Design the part that carries the rear bumper of a low driverless vehicle. Heights are from the floor, other places from the vehicle's middle.

It is fixed to the edge of a 5 mm steel base plate whose underside is at 30. The plate is 555 wide, its rear edge is at 427.5, and its rear corners are R115. Side rails run along the plate's flanks and end 225 behind the middle; start there on both sides. The body shell begins at 50.

The bumper's rail follows your outer face, centred at height 39. It is held by M3 screws 70 and 130 to each side of the middle across the rear, and one on each flank 285 behind the middle. The bumper's 3.5 mm cable passes inward at the middle, in a grommet for a 6 mm hole.

In reverse the vehicle can push against an obstacle with 550 N. 300 a year, indoors.

One strip of 3 mm S235 runs round the whole rear end, laser cut flat with its holes and then rolled at two corners. Its inner face follows the plate's edge, so the corners are R115 inside and R118 outside, and it is welded along that edge, in stitches that stop 10 short of every hole. The cable hole begins only 1 above the plate's top and the threads 2.5, so a bead there would spoil them and keep the grommet from seating.

Three millimetres holds six turns of M3, so the rail's screws need no nuts behind. It is also strong enough: 550 N over 100 mm of length, acting 4 above the plate's top, bends the strip at 550 x 4/150 = 15 MPa.

The strip is 19 high, from 29 to 48. That centres it within half a millimetre of the bumper line and leaves 2 under the shell. The six M3 threads and the 6 mm cable hole all lie on straight stretches, clear of the rolled corners.

CAD program (build123d, mm):

```python
"""Rear skirt."""

from build123d import *

LENGTH = 900
WIDTH = 600
STRIP = 3
BUMPER_Z = 39
BUMPER_DEPTH = 19.5
SKIRT_X, SKIRT_Y = WIDTH / 2 - BUMPER_DEPTH, LENGTH / 2 - BUMPER_DEPTH
REAR_R = 118
SKIRT_Z0 = 29
SKIRT_Z1 = 48
REAR_END = 225
BUMPER_SCREWS_X, BUMPER_SCREW_Y = (-130, -70, 70, 130), 285
REAR_LEAD_X = 0
LEAD_HOLE = 6
UP = (Align.CENTER, Align.CENTER, Align.MIN)
CUT = Mode.SUBTRACT


def rounds(d, z0, z1, points=((0, 0),), plane=Plane.XY, mode=Mode.ADD):
    with Locations(*[plane.location * Pos(x, y, min(z0, z1)) for x, y in points]):
        Cylinder(d / 2, abs(z1 - z0), align=UP, mode=mode)


def holes(d, points, plane=Plane.XY, span=(-LENGTH, LENGTH)):
    rounds(d, *span, points, plane, CUT)


def end_band(half_w, half_l, r, t, start, z):
    """In plan: a strip of thickness t that runs from y = start round both corners of the +y end."""
    with BuildSketch(Plane.XY.offset(z)) as plan:
        RectangleRounded(2 * half_w, 2 * half_l, r)
        RectangleRounded(2 * (half_w - t), 2 * (half_l - t), r - t, mode=CUT)
        with Locations((0, start)):
            Rectangle(LENGTH, LENGTH, align=(Align.CENTER, Align.MIN), mode=Mode.INTERSECT)
    return plan.sketch


END_FACE = Plane((0, 0, 0), x_dir=(-1, 0, 0), z_dir=(0, 1, 0))  # the +y end, as one faces it


def bumper_holes(lead_x, screw_d):
    holes(screw_d, [(x, BUMPER_Z) for x in BUMPER_SCREWS_X], END_FACE)
    holes(screw_d, [(BUMPER_SCREW_Y, BUMPER_Z)], Plane.YZ)
    holes(LEAD_HOLE, [(-lead_x, BUMPER_Z)], END_FACE)


with BuildPart() as skirt:
    extrude(end_band(SKIRT_X, SKIRT_Y, REAR_R, STRIP, REAR_END, SKIRT_Z0), SKIRT_Z1 - SKIRT_Z0)
    bumper_holes(REAR_LEAD_X, 3)

result = skirt.part
```
